Corner joints of an aluminium fixture frame are held by a 6 mm plate and a row of five M8 × 20 screws at 45 mm pitch, and this part takes the screws' threads inside the rail. The rail's slot has a 10 mm mouth through a 5 mm lip; behind it the room is 20 mm wide to a depth of 11 mm, then narrows evenly to 12 mm at the floor, 15 mm deep. Each screw clamps with up to 10 kN in a workshop full of spatter, and 320 are wanted yearly.

One bar with five threads keeps the 45 mm pitch by itself, so the screws find their holes once the first is started. Five loose nuts would each have to be fished into line.

The section is 15 × 8 mm. Under the lip it reaches 13 mm deep, where the narrowing slot is still 16 mm wide, so it clears by 0.5 mm a side. It bears on 2.5 mm of lip at each side: 10,000 / (45 × 5) = 44 MPa on the aluminium.

The 8 mm height gives one diameter of M8 thread. A 20 mm screw passes through it and ends 14 mm deep, 1 mm short of the floor.

Bright S235 flat bar already has the section, so the work is a 208 mm saw cut and five tapped holes, then zinc plating. The bar slides in from the rail's open end.

The part in build123d (millimetres):

```python
"""Slot bar 5."""

from types import SimpleNamespace as Sizes
from build123d import *

UP = (0, 0, 1)
FORE = (1, 0, 0)
LEFT = (0, 1, 0)
PITCH = {3: 0.5, 4: 0.7, 5: 0.8, 6: 1, 8: 1.25, 10: 1.5, 12: 1.75, 14: 1, 16: 2, 20: 1.5, 22: 1, 32: 1.5}
RAIL = Sizes(w=90, pitch=45, slot=10, lip=5, room=20, depth=15, port=10, cell=7, skin=3)
SLOT_BAR = Sizes(w=15, h=8, end=14)


def at(x, y, z, way=UP):
    """A place whose z axis points the given way."""
    return Plane((x, y, z), x_dir=LEFT if way[0] else FORE, z_dir=way).location


def row(count, pitch):
    return [(k - (count - 1) / 2) * pitch for k in range(count)]


def rod(places, d, z0, z1, mode=Mode.ADD):
    with Locations(*[p * Pos(0, 0, (z0 + z1) / 2) for p in (places if isinstance(places, list) else [places])]):
        Cylinder(d / 2, abs(z1 - z0), mode=mode)


def void(places, d, z0, z1):
    rod(places, d, z0, z1, Mode.SUBTRACT)


def tap(places, m, depth, through=False):
    void(places, m, -depth - through, 1)
    if not through:
        void(places, m - PITCH[m], -depth - 2 * PITCH[m], 0)


holes = 5

with BuildPart() as bar:
    Box((holes - 1) * RAIL.pitch + 2 * SLOT_BAR.end, SLOT_BAR.w, SLOT_BAR.h)
    tap([at(u, 0, SLOT_BAR.h / 2) for u in row(holes, RAIL.pitch)], 8, SLOT_BAR.h, through=True)

result = bar.part
```
